- This plate carries customers' work fixtures on one sliding axis of a soldering robot. 600 are needed a year.
- Datum: middle of its underside; x across the travel, y along it.
- Below: a saddle with two flat lands, from x 63 to 74 on each side and 166 mm long. M4 threads at x ±68.5, y ±60.
- Above: fixtures that are screwed down with M4 on a 40 mm grid, at different sideways positions. They locate on two 3 mm pins at x 0, y ±60, standing 4 mm out.
- Load: 10 kg anywhere near the middle; it should sag by less than 0.05 mm.
- Solder splashes and flux fall on it.

The plate bridges 137 mm between the saddle's screws. At 8 mm thick and 190 mm long, 98 N in the middle bends it about 0.01 mm, well inside the limit, and it weighs only 0.6 kg.

It is milled from 6061 tooling plate of its finished thickness, held on a vacuum plate. The large faces then need no machining and stay flat.

Width is 150 mm, just enough to take the saddle's screws with their sunk heads inside the edge. Sinking the heads keeps the top clear for fixtures.

Twenty M4 threads, four by five on the 40 mm grid, let a fixture sit left or right of the middle. The columns stand at ±20 and ±60 mm, so the pins on the centreline fall between them. The pin holes are 2.98 mm for a press fit and go right through, so a worn pin can be driven out from below.

CAD program (CadQuery, mm):

```python
"""Table."""

import cadquery as cq

CLEARANCE = {3: 3.4, 4: 4.5, 5: 5.5, 6: 6.6, 8: 9}
COUNTERBORE = {3: (6.5, 3.2), 4: (8, 4.4), 5: (10, 5.4), 6: (11, 6.5), 8: (15, 8.6)}  # diameter, depth
PIN_SEAT = 2.98
TABLE, TABLE_GRID, TABLE_SCREWS = (150, 190, 8), 40, (137, 120)
TABLE_PIN_Y = 60

table = (
    cq.Workplane("XY")
    .box(*TABLE, centered=(True, True, False))
    .edges("|Z")
    .fillet(2)
    .faces(">Z")
    .workplane(origin=(0, 0, TABLE[2]))
    .tag("top")
    .rarray(TABLE_GRID, TABLE_GRID, 4, 5)
    .hole(2 * 2)  # M4
    .workplaneFromTagged("top")
    .rarray(*TABLE_SCREWS, 2, 2)
    .cboreHole(CLEARANCE[4], *COUNTERBORE[4])
    .workplaneFromTagged("top")
    .pushPoints([(0, -TABLE_PIN_Y), (0, TABLE_PIN_Y)])
    .hole(PIN_SEAT)
)

result = table
```
